A blimp's gondola hangs from two thin tubes under the belly. Each tube slides freely through its other supports, and this one has to stop it moving lengthwise, yet let it go for packing.

Take the surface of the skin's patch as datum. It is soft film, 80 mm across, curved to a 695 mm radius across the tube and nearly straight along it. The tube is 8 mm outside with a 0.5 mm aluminium wall, and its axis lies 13.75 mm off the patch.

When the gondola is knocked, the tube pushes 15 N along its axis and pulls up to 20 N straight off the skin. The crew releases it from below with one hand tool. The part stays on the hull when the hull is folded, so no sharp corners on the foot. 24 a year.

The tube must be gripped without denting its 0.5 mm wall, so a split ring closes round it over 14 mm of length. At a friction of 0.2, holding 15 N takes a squeeze of only about 40 N, which one M3 screw gives easily.

At 24 a year it is sintered in PA12, and the bore is then drilled to 8.1 mm, so the tube slides when the screw is slack. The ring's wall is about 2 mm. Its 1 mm slit and two lugs point away from the skin, where a key can reach the screw, 8 mm from the tube's axis. A hexagon pocket 1.5 mm deep holds the nut, so one tool is enough.

The foot is 40 × 30 mm with 10 mm corners and only 1 mm thick at the middle, so it doesn't dig into folded film. Its underside is hollowed to the patch's curve. The glue then takes all over, and 20 N spreads to about 0.02 N/mm².

The part in CadQuery (millimetres):

```python
"""Lock eye, drawn upside down: z = 0 is the patch's surface under the middle of the foot, z points away from the skin, which is down in use, and x runs along the tube."""

import math

import cadquery as cq

FILM = 0.25
PATCH_ROLL = 695
EYE_H, EYE_FOOT, EYE_LENGTH, EYE_WALL = 14, (40, 30, 1), 14, 2
LOCK_SCREW, LOCK_LUG, LOCK_POCKET = 8, 9, 1.5  # from the rail's axis, across both lugs, depth of the nut's pocket
RAIL_D = 8
CLAMP_BORE = 8.1
M3_CLEAR = 3.4
M3_POCKET = 5.8


def nut_pocket(place, deep):
    """Keeps an M3 nut from turning; its floor is at the place given."""
    return place.polygon(6, M3_POCKET / math.cos(math.radians(30))).extrude(deep)


lock = True

length, width, thick = EYE_FOOT
high, bore = EYE_H - FILM, CLAMP_BORE if lock else RAIL_D + 0.3

patch = (
    cq.Workplane("YZ", origin=(0, 0, -PATCH_ROLL - FILM))
    .circle(PATCH_ROLL + FILM)
    .extrude(length, both=True)
)
eye = cq.Workplane("XY").box(length, width, 2 * thick).edges("|Z").fillet(10).cut(patch)

top = 4 - (high - thick) / math.tan(math.radians(77))
post = (
    cq.Workplane("YZ")
    .polyline([(-4, thick), (4, thick), (top, high), (-top, high)])
    .close()
    .extrude(EYE_LENGTH / 2, both=True)
)
rail = cq.Workplane("YZ", origin=(0, 0, high))
eye = eye.union(post).union(rail.circle(RAIL_D / 2 + EYE_WALL).extrude(EYE_LENGTH / 2, both=True))
if lock:
    eye = eye.union(
        cq.Workplane("XY", origin=(0, 0, high))
        .box(EYE_LENGTH, LOCK_LUG, LOCK_SCREW + 4.5, centered=(True, True, False))
    )
eye = eye.cut(cq.Workplane("YZ", origin=(0, 0, high)).circle(bore / 2).extrude(EYE_LENGTH, both=True))
eye = (
    eye.edges("%CIRCLE")
    .filter(lambda e: abs(e.radius() - bore / 2) < 0.01)
    .chamfer(0.5)
)

if lock:
    slot = cq.Workplane("XY", origin=(0, 0, high)).box(length, 1, length, centered=(True, True, False))
    screw = cq.Workplane("XZ", origin=(0, 0, high + LOCK_SCREW))
    eye = (
        eye.cut(slot)
        .cut(screw.circle(M3_CLEAR / 2).extrude(width, both=True))
        .cut(nut_pocket(cq.Workplane("XZ", origin=(0, LOCK_POCKET - LOCK_LUG / 2, high + LOCK_SCREW)), 2))
    )

result = eye
```
